Please design the inboard side plate of the left hip fork on a leg-lifting suit; 100 a year. It holds one end of a 12 mm hip shaft and of an M8 guide-pulley axle, and ties both to the back tube.

Datum is the shaft's axis. X follows the rope's run, 50° back from vertical; Y is square to it, forward and up. The rope runs along Y = 34, and beyond that line its plane leans 22° inward. The plate's pulley-side face stays 17 mm inboard of the rope's plane in both parts. Measured in the leaning plane, the axle is at X 110.8, 34 mm beyond the rope's line; two M6 screws into the tube's block are at X 133.0 and 144.3, 78.7 and 97.6 mm beyond the rope's line. Two M5 bolts at (−11, 28) and (22, 15) carry a hip plate with 380 N of belt pull.

The shaft pushes with up to 1.5 kN, the axle with 0.85 kN.

Two planes that meet at 22° suggest one folded plate rather than a machined bracket. I laser-cut it from 5 mm 5052, which bends well, and fold it once, parallel to the rope's run, with a 7 mm inside radius. A notch relieves the end of the bend.

The shaft's 12 mm hole is reamed in a jig after bending, because the brake's scatter would otherwise tilt the shaft. It bears 1,500 / (12 × 5) = 25 MPa. The edge round it has a 23 mm radius. The bolt at (−11, 28) lies outside that, so it gets its own ear, 20 mm wide and blended in with 5 mm radii.

The M6 holes are 6.2 mm, closer than usual, since those screws are loaded in shear. Between them and the axle a 26 × 14 mm window takes out metal. Tumbling breaks the edges and anodising protects the plate from sweat.

The model, in OpenSCAD:

```openscad
// Inner cheek left.
//
// The origin is on the shaft's axis, in the pulley-side face, and Z runs inboard. The plate is drawn right-handed
// and then mirrored, so the brief's +Y, forward and up, is -Y in the result.

$fn = 96;
eps = 0.01;

HIP_PITCH_R = 34;
GUIDE_PITCH_R = 34;
ROPE_RUN = 130;  // its length, to where the muscle's line meets it
GUIDE_TILT = 22;  // the guide pulley's plane leans inward about that run
ROPE_TURN = 59;  // the rope turns this far on the guide pulley
BEARING_BORE = 12;  // 6001, in all four pulleys
LEAD_IN = 0.5;
CLEAR_5 = 5.5;
CLEAR_8 = 8.4;
SNUG = 6.2;  // for the M6 screws of knee and stops, which are loaded in shear
TUBE_AHEAD = 38;  // of the muscle's line
BLOCK_W = 34;
BOLT_PITCH = 22;
KNEE_STATION = 80;
PLATE = 5;  // top plate, cross member and cheeks
PLATE_BEND_R = 7;
CHEEK_R = 23;
CREASE = [66, 124];  // the cheeks fold along this stretch of the rope's run
CHEEK_LOBE = 19;  // plate either side of the knee's screws
CHEEK_TIP = 11;  // and past them
CHEEK_WAIST = [50, -4];
CHEEK_HEEL = 16;
RELIEF = 6;
CHEEK_WINDOW = [44, 26, 14];  // station, length, width
PLATE_BOLTS = [[-11, 28], [22, 15]];  // hip plate and guard, along and across the rope's run; the first is in line with the belt, close behind its post
CHEEK_EAR_W = 20;  // round that bolt
CHEEK_EAR_BLEND = 5;
HALF = BLOCK_W / 2;  // half the gap between the cheeks
GUIDE_STATION = GUIDE_PITCH_R * tan(ROPE_TURN / 2);
KNEE_BOLTS = [KNEE_STATION - BOLT_PITCH / 2, KNEE_STATION + BOLT_PITCH / 2];

bend_outer = PLATE_BEND_R + PLATE;
setback = (HALF + bend_outer) * tan(GUIDE_TILT / 2);  // from the guide pulley's centre line to either end of the bend
crease = HIP_PITCH_R - setback;

function unit(v) = v / norm(v);

// The points of one corner [x, y] or [x, y, radius] between its neighbours.
function corner(before, c, after) =
    let (tip = [c.x, c.y])
    len(c) < 3 ? [tip] :
    let (
        radius = c[2],
        back = unit([before.x, before.y] - tip),
        on = unit([after.x, after.y] - tip),
        half = acos(back * on) / 2,
        centre = tip + unit(back + on) * radius / sin(half),
        first = tip + back * radius / tan(half) - centre,
        from = atan2(first.y, first.x),
        turn = sign(cross(on, back)) * (180 - 2 * half),
        steps = max(2, ceil(abs(turn) * $fn / 360))
    )
    [for (i = [0:steps]) centre + radius * [cos(from + turn * i / steps), sin(from + turn * i / steps)]];

// A face through corners [x, y] or [x, y, radius].
module outline(corners) {
    n = len(corners);
    polygon([for (k = [0:n - 1]) each corner(corners[(k + n - 1) % n], corners[k], corners[(k + 1) % n])]);
}

// A point of the bend's section, in Y and Z.
function bend_point(r, a, along = 0) =
    [crease + r * sin(a) + along * cos(a), bend_outer - r * cos(a) + along * sin(a)];

// The end of the bend at a place on the rope's run, as station and distance toward the tube.
function lip(x) =
    let (dx = x - ROPE_RUN)
    [dx * cos(ROPE_TURN) + setback * sin(ROPE_TURN), -dx * sin(ROPE_TURN) + setback * cos(ROPE_TURN)];

// The flat round the hip, which carries guard and hip plate.
module flat() {
    difference() {
        linear_extrude(PLATE)
            difference() {
                offset(r = -CHEEK_EAR_BLEND) offset(delta = CHEEK_EAR_BLEND) {
                    outline([
                        [0, CHEEK_R],
                        [-CHEEK_R, CHEEK_R, CHEEK_R],
                        [-CHEEK_R, -CHEEK_R, CHEEK_R],
                        [8, -CHEEK_R, CHEEK_R],
                        [CHEEK_WAIST.x, CHEEK_WAIST.y, 40],
                        [CREASE[1] - CHEEK_HEEL / 2, crease - CHEEK_HEEL, CHEEK_HEEL],
                        [CREASE[1], crease],
                        [CREASE[0], crease],
                        [CREASE[0], crease - RELIEF, RELIEF - 1]
                    ]);
                    hull() {
                        circle(d = CHEEK_EAR_W);
                        translate(PLATE_BOLTS[0]) circle(d = CHEEK_EAR_W);
                    }
                }
                for (p = PLATE_BOLTS)
                    translate(p) circle(d = CLEAR_5);
            }
        translate([0, 0, -eps])
            cylinder(h = PLATE + 2 * eps, d = BEARING_BORE);
        translate([0, 0, PLATE - LEAD_IN - eps])
            cylinder(h = LEAD_IN + 2 * eps, r1 = BEARING_BORE / 2 - eps, r2 = BEARING_BORE / 2 + LEAD_IN + eps);
    }
}

// A brake bend from the flat up into the lobe.
module bend() {
    steps = 12;
    translate([CREASE[0], 0, 0])
        rotate([90, 0, 90])
            linear_extrude(CREASE[1] - CREASE[0])
                polygon([
                    bend_point(bend_outer, 0, -eps),
                    for (i = [0:steps]) bend_point(bend_outer, GUIDE_TILT * i / steps),
                    bend_point(bend_outer, GUIDE_TILT, eps),
                    bend_point(PLATE_BEND_R, GUIDE_TILT, eps),
                    for (i = [steps:-1:0]) bend_point(PLATE_BEND_R, GUIDE_TILT * i / steps),
                    bend_point(PLATE_BEND_R, 0, -eps)
                ]);
}

// The lobe, whose x is the station and whose y runs toward the tube.
module lobe() {
    top = KNEE_BOLTS[1] + CHEEK_TIP;
    rear = TUBE_AHEAD - CHEEK_LOBE;
    front = TUBE_AHEAD + CHEEK_LOBE;
    linear_extrude(PLATE)
        difference() {
            outline([
                lip(CREASE[0]),
                lip(CREASE[1]),
                [KNEE_BOLTS[0] - CHEEK_TIP, rear, 40],
                [top, rear + 6, 12],
                [top, front - 6, 12],
                [KNEE_BOLTS[0] - CHEEK_TIP, front, 40]
            ]);
            translate([GUIDE_STATION, GUIDE_PITCH_R]) circle(d = CLEAR_8);
            for (s = KNEE_BOLTS)
                translate([s, TUBE_AHEAD]) circle(d = SNUG);
            translate([CHEEK_WINDOW[0], TUBE_AHEAD - 1])
                hull()
                    for (side = [-1, 1])
                        translate([side * (CHEEK_WINDOW[1] - CHEEK_WINDOW[2]) / 2, 0])
                            circle(d = CHEEK_WINDOW[2]);
        }
}

module right_hand() {
    flat();
    bend();
    translate([ROPE_RUN, HIP_PITCH_R, -HALF])
        rotate([GUIDE_TILT, 0, 0])
            translate([0, 0, HALF])
                rotate([0, 0, ROPE_TURN])
                    lobe();
}

mirror([0, 1, 0]) right_hand();
```
